A glider's tail fairing ends in an open hole round the propeller shaft. We want it closed smoothly, with the shaft's rear bearing kept in by the same part.

Measure from the rear face of the block that holds the bearing, on the shaft's axis. The bearing is 26 mm outside and flush with that face. The block has four M4 threads at ±17 mm across and ±16 mm up and down. The fairing ends 4 mm further aft, 90 mm outside and about 80 mm inside; it should be centred, but not squeezed.

The propeller's hub turns at 720 rpm. Its neck is 14 mm thick up to 16 mm aft, where the hub widens to 40 mm. The bearing runs in sea water and needs it to get in. Loads are small. Two a year.

Everything has to fit within the 16 mm before the hub widens. I make the cap 14 mm thick, which leaves 2 mm to the turning hub. Acetal suits it: it doesn't corrode in the sea and is quickly turned from rod.

The 21 mm bore laps 2.5 mm over the bearing's outer ring and holds it in. The 14 mm neck has 3.5 mm all round, so water reaches the bearing.

A 79 mm spigot, 4.5 mm long, centres the fairing's bore with about 0.4 mm to spare a side. The rim then starts 0.5 mm behind the fairing's edge, so the screws pull the cap onto the block and never squeeze the skin. Outside, the rim picks up the fairing's 90 mm and tapers to 64 mm, which closes the tail without a step. Four M4 screws are countersunk into the rear face, clear of the hub.

CAD program (CadQuery, mm):

```python
"""Tail cap."""

import cadquery as cq

LEAD_IN = 0.5  # chamfer on seats and shaft ends
CLEAR = {3: 3.4, 4: 4.5, 5: 5.5, 6: 6.6, 8: 9}  # ISO 273, medium
SUNK_HEAD = 2.24  # ISO 10642: head over thread diameter


def corners(half_x, half_y, about=(0, 0)):
    return [(about[0] + i * half_x, about[1] + j * half_y) for i in (-1, 1) for j in (-1, 1)]


SKIN = 5
TAIL_L = 680
TAIL_LINE = [(150, 147), (300, 127), (450, 98), (600, 64), (TAIL_L, 45)]
BLOCK_END = -676
TAIL_CAP_SCREWS = corners(17, 16)
TAIL_CAP_T = 14


def turned(*outline):
    """Revolves an outline of (diameter, z) about z."""
    return (
        cq.Workplane("XZ")
        .polyline([(d / 2, z) for d, z in outline])
        .close()
        .revolve(360, (0, 0), (0, 1))
    )


tip, spigot_l = 2 * TAIL_LINE[-1][1], TAIL_L + BLOCK_END + 0.5
cap = (
    turned(
        (21, 0),
        (tip - 2 * SKIN - 2, 0),
        (tip - 2 * SKIN - 1, LEAD_IN),
        (tip - 2 * SKIN - 1, spigot_l),
        (tip, spigot_l),
        (tip - 2, spigot_l + 3),
        (tip - 26, TAIL_CAP_T),
        (21, TAIL_CAP_T),
    )
    .faces(">Z")
    .workplane(origin=(0, 0, TAIL_CAP_T))
    .pushPoints(TAIL_CAP_SCREWS)
    .cskHole(CLEAR[4], SUNK_HEAD * 4, 90)
)

result = cap
```
